- Job: the wall of a gantry leg that faces the work. The leg is a hollow box standing on a long wheeled foot; this wall closes one side.
- Datum: the floor, and the leg's upright centre line.
- Top: meets a beam-carrying plate 850 long, underside at 2,010.
- Foot: meets an upright end plate at 945 each side of the centre line, from 390 to 800 high.
- Edges: a bent steel strip closes the box between this wall and the outer one, 176 away, and has to follow this wall's outline from top plate to end plate.
- Load on one leg: 20 kN down, and 8 kN along the tracks at 2,240 high when the gantry meets its buffers.
- Indoors, spatter and grinding dust.
- 40 a year.

The top plate and the foot fix two widths, 850 and 1,890; the wall has to join them and carry the buffer's push down to the wheels. I cut it in one piece from 12 mm S235 plate by laser, and paint it after welding.

The upper part stays 850 wide down to 1,110. From there the edges run out to 720 from the centre line at 800 high, then level to the end plates. That gives the edge strip two bends of about 45 degrees on each side, which a press brake folds easily.

At the foot of the narrow part the buffer's push bends the leg by 8,000 × 1,130 = 9.0 kN m. This wall alone would see 9.0×10⁶ / (12 × 850² / 6) = 6 MPa, so strength doesn't set the thickness.

The wall has no holes. Everything that bolts to the leg can go on its outer side, and the face toward the work stays smooth and shut against dust.

CAD program (FreeCAD, mm):

```python
"""Leg inner side, drawn lying flat: y runs up the leg. Origin on the centre line at the wall's lower edge, 390 above the floor."""

import FreeCAD as App
import Part
from FreeCAD import Vector

LEG_T = 12
TRUCK_Z, TRUCK_TOP, TRUCK_Y, FLARE_Y, WAIST_Z, WAIST_Y, LEG_TOP = 390, 800, 945, 720, 1110, 425, 2010


def outline(*points):
    corners = [Vector(x, y, 0) for x, y in points]
    return Part.Face(Part.makePolygon(corners + corners[:1]))


def both_sides(*points):
    return [*points, *[(-x, y) for x, y in points[::-1]]]


def leg_outline():
    return outline(*both_sides((TRUCK_Y, TRUCK_Z), (TRUCK_Y, TRUCK_TOP), (FLARE_Y, TRUCK_TOP), (WAIST_Y, WAIST_Z), (WAIST_Y, LEG_TOP)))


def level(z):
    """A placement in which heights count from the floor, for a piece whose origin stands at z."""
    return App.Placement(Vector(0, -z, 0), App.Rotation())


side = leg_outline().transformed(level(TRUCK_Z).toMatrix()).extrude(Vector(0, 0, LEG_T))

result = side
Part.show(result)
```
